A grinding machine is set by hand at two places: one wheel turns the work slide's feed screw, the other winds the table through a pinion of 15 mm pitch radius. Both use this part, so 60 are needed a year.
- The table weighs about 700 kg; reckon with friction of 0.1 on its ways. Winding it should take no more than about 100 N at the handle.
- Both shafts end alike: 16 across and 37 long from a shoulder, with a key 5 wide and 20 long that stands 2 proud. A washer 32 across is drawn toward the shaft's end by a screw.
- The handle has an M10 stud 13 long and a shoulder 18 across.
- Fixed parts behind the wheel reach up to the shoulder's plane. Fingers need 40 between them and the rim.
- A lever's knob swings past 138 from the table shaft's axis.
- Wet hands, coolant mist.

Winding the table sets the size. Friction is 700 x 9.81 x 0.1 = 690 N, which is 10.3 N m at the pinion. With the handle 102 mm out, that takes 101 N. The rim is then 228 across, and its radius of 114 stays clear of the lever's knob at 138.

The rim's back stands 45 in front of the shaft's shoulder, which leaves room for fingers. Three oval spokes dish forward from the hub to reach it. Such a shape suits sand-cast iron, and 60 a year is enough to use a pattern. The rim is 19 x 26 in section with rounded edges, and is turned smooth for the hand.

The hub is 38 long on a 37 shaft end, so the washer pulls on the hub and not on the shaft. Its bore is reamed to 16 and broached for the key. A tapped hole 15 deep in the rim's front face takes the handle's stud.

CAD program (build123d, mm):

```python
"""Handwheel."""

from math import acos, sin, tan
from build123d import *

X = Vector(1, 0, 0)
Z = Vector(0, 0, 1)
CUT = Mode.SUBTRACT
STOCK = 3
BLEND = 4
HANDWHEEL_D, HANDLE_R, HUB_TOP, RIM_BACK, HANDLE_SEAT = 228, 102, 38, 45, 71
G18, G14, G38, G12, G34, UNF34 = 9.73, 13.16, 16.66, 20.96, 26.44, 19.05  # pipe threads to ISO 228, and 3/4-16
PITCH = {4: 0.7, 5: 0.8, 6: 1, 8: 1.25, 10: 1.5, 12: 1.75, 16: 2, 24: 3, G18: 0.907, G14: 1.337, G38: 1.337, G12: 1.814, G34: 1.814, UNF34: 1.588}
KEYS = {5: (5, 20, 3, 2.3), 6: (6, 25, 3.5, 2.8), 8: (7, 40, 4, 3.3), 20: (12, 40, 7.5, 4.9)}  # DIN 6885: height, length, depth in shaft, in hub


def point(axis, at, level):
    """The point at a level along an axis; at is (y, z) across X, (x, z) across Y and (x, y) across Z."""
    u, v = at[:2]
    return Vector({"X": (level, u, v), "Y": (u, level, v), "Z": (u, v, level)}[axis])


def about(middle, width):
    return middle - width / 2, middle + width / 2


def mid(span):
    return (span[0] + span[1]) / 2


def rect(u, v, r=0):
    return [(u[0], v[0], r), (u[1], v[0], r), (u[1], v[1], r), (u[0], v[1], r)]


def along(at, way, turn=0):
    """The place of a piece whose own z points this way; its own x leans toward Z, or lies along X if its z runs along Z."""
    way = Vector(way).normalized()
    side = X if abs(way.Z) > 0.999 else Z - way * way.Z
    return Location(Plane(origin=at, x_dir=side, z_dir=way)) * Rot(0, 0, turn)


def rounded_path(corners, radii, closed=True):
    """Lines and tangent arcs through the corners."""
    ends, edges = [], []
    for k, (here, r) in enumerate(zip(corners, radii)):
        if not r:
            ends.append((here, None, here))
            continue
        back, on = (corners[k - 1] - here).normalized(), (corners[(k + 1) % len(corners)] - here).normalized()
        half = acos(back.dot(on)) / 2
        ends.append((here + back * (r / tan(half)), here + (back + on).normalized() * (r / sin(half) - r), here + on * (r / tan(half))))
    for k, (first, crown, last) in enumerate(ends):
        if crown is not None:
            edges.append(Edge.make_three_point_arc(first, crown, last))
        following = ends[(k + 1) % len(ends)][0]
        if (closed or k + 1 < len(ends)) and (following - last).length > 1e-5:
            edges.append(Edge.make_line(last, following))
    return Wire(edges)


def sketch(axis, outline, level):
    """A face across an axis; each corner of the outline is (u, v) or (u, v, radius)."""
    return Face(rounded_path([point(axis, p, level) for p in outline], [p[2] if len(p) > 2 else 0 for p in outline]))


def prism(axis, outline, span, mode=Mode.ADD):
    extrude(sketch(axis, outline, min(span)), amount=abs(span[1] - span[0]), dir=point(axis, (0, 0), 1), mode=mode)


def block(x, y, z, mode=Mode.ADD):
    prism("Z", rect(x, y), z, mode)


def rounds(axis, places, d, span, mode=Mode.ADD):
    """Bosses or bores along an axis."""
    with Locations(*[along(point(axis, at, mid(span)), point(axis, (0, 0), 1)) for at in places]):
        Cylinder(d / 2, abs(span[1] - span[0]), mode=mode)


def turned(profile, place=Location(), mode=Mode.ADD):
    """A profile of (radius, z) or (radius, z, corner radius), revolved about the z of a place."""
    revolve(place * sketch("Y", profile, 0), Axis.Z.located(place), mode=mode)


def inside_corners(part):
    """The sharp hollow edges of a casting, which the patternmaker fillets."""
    normals = {}
    for face in part.faces():
        for edge in face.edges():
            normals.setdefault(edge, []).append(face.normal_at(edge @ 0.5))
    return [edge for edge, (a, *others) in normals.items() for b in others if a.dot(b) < 0.9 and part.solid().is_inside(edge @ 0.5 + (a - b).normalized() * 0.3)]


def keyed_bore(d, width, span):
    rounds("Z", [(0, 0)], d, span, CUT)
    block((0, d / 2 + KEYS[width][3]), about(0, width), span, CUT)


def tapped(place, d, depth):
    """A blind thread down the z of a place, with the tap drill's run-out."""
    core = (d - PITCH[d]) / 2
    floor = depth + 3 * PITCH[d]
    turned([(0, 0), (d / 2, 0), (d / 2, -depth), (core, -depth), (core, -floor), (0, -floor - 0.6 * core)], place, CUT)


RIM_MIDDLE, HUB_FACE_D = mid((RIM_BACK, HANDLE_SEAT)), 60
SPOKE_LINE = [(18, 22), (HANDWHEEL_D / 2 - 10, RIM_MIDDLE)]


def handwheel_casting():
    rim, front = HANDWHEEL_D / 2, HANDLE_SEAT + STOCK
    with BuildPart() as wheel:
        turned([(rim - 19, RIM_BACK, 8), (rim + STOCK - 0.5, RIM_BACK, 4), (rim + STOCK, RIM_MIDDLE), (rim + STOCK - 0.5, front, 4), (rim - 19, front, 11)])
        turned([(0, -STOCK), (29, -STOCK), (30.5, HUB_TOP + STOCK, 9), (0, HUB_TOP + STOCK)])
        for (reach, height), size in zip(SPOKE_LINE, ((18, 10), (14, 7))):  # a dished spoke
            with BuildSketch(Plane.YZ.offset(reach)):
                with Locations((0, height)):
                    Ellipse(*size)
        spoke = loft(mode=Mode.PRIVATE)
        with PolarLocations(0, 3):
            add(spoke)
        rounds("Z", [(HANDLE_R, 0)], 20, (RIM_MIDDLE - 1, front - 0.5))
        fillet(inside_corners(wheel.part), BLEND)
    return wheel.part


def handwheel_rim():
    with BuildPart() as rim:
        turned([(0, RIM_BACK), (HANDWHEEL_D / 2, RIM_BACK, 4), (HANDWHEEL_D / 2, HANDLE_SEAT, 4), (0, HANDLE_SEAT)])
    return rim.part


with BuildPart() as outline:
    add(handwheel_rim())
    rounds("Z", [(0, 0)], HANDWHEEL_D - 12, (0, RIM_MIDDLE))
with BuildPart() as wheel:
    add(handwheel_casting())
    add(outline.part, mode=Mode.INTERSECT)
    rounds("Z", [(0, 0)], HUB_FACE_D, (HUB_TOP, RIM_BACK), CUT)
    tapped(Pos(HANDLE_R, 0, HANDLE_SEAT), 10, 15)
    keyed_bore(16, 5, (0, HUB_TOP))

result = wheel.part
```
